In a delivery robot's sprung drive wheel, this piece joins the wheel's leg to two guide rods that stand above the tyre. Datum: midway between the rods, level with the leg's top face.

- Rods: 16 mm, upright, 80 mm apart along the robot, lower ends 7 mm above the datum, tapped M8.
- Leg: 19 thick and 48 wide, its middle 40.5 mm inboard, with two M8 threads 24 mm apart in its top.
- Wall: its outer face is 30 mm inboard; the piece passes it through a notch 64 mm wide.
- Tyre: its top is 11 mm below the datum.
- Travel stop: a 28 mm rubber ring round each rod meets this piece 19 mm above the datum.

The tyre touches the floor 211 mm below the datum and 7 mm outboard of the rods. Worst load there is 400 N up with 240 N sideways. Splashed with rain. 800 a year.

Rods and leg must stay square to each other under a moment, so this is one solid block of 6061-T6, milled from bar, with both rod sockets bored in one set-up to keep them parallel.

In plan it is a T. A 48 mm neck passes the wall's notch with 8 mm a side, then widens to 108 mm outside the wall, which gives each rubber ring a full 28 mm landing. The block is 22 mm thick. Its underside is 3 mm below the leg's top, 8 mm clear of the tyre, and that 3 mm step squares the leg.

The rods sit 12 mm deep, with 10 mm of floor under them for an M8 screw each.

The weakest section runs through the leg's two screw holes: 19 thick, with 30 mm of width left. The moment is 240 × 220 + 400 × 47.5 = 72 N m, and 72,000 / 1,805 mm³ = 40 MPa. Each leg screw takes (240 × 211 + 400 × 38) / 9.5 / 2 = 3.5 kN, fine for M8.

CAD program (CadQuery, mm):

```python
"""Head. z is up and x points outboard; z = 0 is the underside, 3 mm below the datum at the leg's top face."""

import cadquery as cq

CLEAR = {3: 3.4, 4: 4.5, 5: 5.5, 6: 6.6, 8: 9}
LEAD_IN = 0.5
TYRE_X = 222
AXLE_END = -27
LEG_X = TYRE_X + AXLE_END
LEG_T = 19
LEG_W = 48
HEAD_T = 22
HEAD_STEP = 3
HEAD_BOLT = 12
ROD_X = 245
ROD_Y = 40
ROD_D = 16
ROD_SOCKET = 12
SIDES = (1, -1)

RODS = [(0, s * ROD_Y) for s in SIDES]  # the rods' axes, with the origin midway between them

inner = LEG_X - ROD_X
half = [(inner, LEG_W / 2), (-26, LEG_W / 2), (-14, ROD_Y + 14), (14, ROD_Y + 14)]
step = cq.Workplane("XY").box(LEG_T, 2 * LEG_W, HEAD_STEP, centered=(False, True, False)).translate((inner, 0, 0))

head = (
    cq.Workplane("XY")
    .polyline(half + [(x, -y) for x, y in half[::-1]])
    .close()
    .extrude(HEAD_T)
    .edges("|Z")
    .edges("<<X[-2]")
    .fillet(8)
    .edges("|Z and (>Y or <Y)")
    .fillet(10)
    .cut(step)
    .faces(">Z")
    .workplane(origin=(0, 0, 0))
    .pushPoints(RODS)
    .cskHole(ROD_D, ROD_D + 2 * LEAD_IN, 90, depth=ROD_SOCKET)
    .pushPoints(RODS + [(inner + LEG_T / 2, s * HEAD_BOLT) for s in SIDES])
    .hole(CLEAR[8])
)

result = head
```
